A small stepper motor turns a lead screw that lifts a printer's arm, and this part joins the two in line, 300 times a year. Heights are from the motor's mounting face: the 5 mm shaft ends at 15, with a flat 2 mm from its axis from 3 upwards; the 8 mm screw begins at 15.5; the motor hangs under a shelf whose 22.2 mm bore surrounds the shaft up to 11; and the arm's carriage comes down to 26.5. It passes 0.14 N m and the arm's weight of 7 N, or up to 130 N either way if the lift stalls against a stop, and must run true, as the screw's upper end is only loosely guided.

Running true matters most, so the part is rigid and both bores are made in one set-up, in 6061 on the mill.

It is a 14 mm square bar, 18 long. Across its rounded corners it measures 19, which turns freely in the 22.2 bore, and the flat sides give set screws a square start.

The 5 mm bore is reamed right through. The 8 mm socket is 8 deep from the top, and the screw stands on its floor, so the arm's weight goes into the coupling and not into a set screw on the lead screw. With the socket floor at 15.5, the part spans 5.5 to 23.5. It holds 9.5 of the shaft and stays 3 below the carriage.

One M3 set screw bears on the shaft's flat, 4.5 from the bottom. It lies inside the shelf's bore, so it is tightened before the motor goes in. The other, 4 from the top, stays within reach above the shelf. The lower screw passes the arm's weight on to the shaft. A stall's 130 N also loads the set screws along the shaft, and their hold is to be tested.

The model, in OpenSCAD:

```openscad
// Coupling. Its origin is on the axis at the lower end, 5.5 above the motor's mounting face; z points up, towards the lead screw.

$fn = 96;
eps = 0.01;

LEAD_IN = 0.4;
SHAFT_D = 5;
SCREW_D = 8;
COUPLING = 14;
COUPLING_L = 18;
COUPLING_SOCKET = 8;
COUPLING_R = 1;
COUPLING_SCREWS = [4.5, COUPLING_L - COUPLING_SOCKET / 2];
SET_SCREW_D = 3;
SET_SCREW_DEPTH = COUPLING / 2 - 1;

module coupling_outline() {
    offset(r = COUPLING_R)
        square(COUPLING - 2 * COUPLING_R, center = true);
}

// The lead screw's socket above the motor shaft's hole, each with its lead-in.
module bores() {
    shaft_r = SHAFT_D / 2;
    screw_r = SCREW_D / 2;
    rotate_extrude()
        polygon([
            [0, -eps],
            [shaft_r + LEAD_IN + eps, -eps],
            [shaft_r, LEAD_IN],
            [shaft_r, COUPLING_L - COUPLING_SOCKET],
            [screw_r, COUPLING_L - COUPLING_SOCKET],
            [screw_r, COUPLING_L - LEAD_IN],
            [screw_r + LEAD_IN + eps, COUPLING_L + eps],
            [0, COUPLING_L + eps]
        ]);
}

module set_screws() {
    for (z = COUPLING_SCREWS)
        translate([COUPLING / 2 + eps, 0, z])
            rotate([0, -90, 0])
                cylinder(d = SET_SCREW_D, h = SET_SCREW_DEPTH + eps);
}

module coupling() {
    difference() {
        linear_extrude(COUPLING_L) coupling_outline();
        bores();
        set_screws();
    }
}

coupling();
```
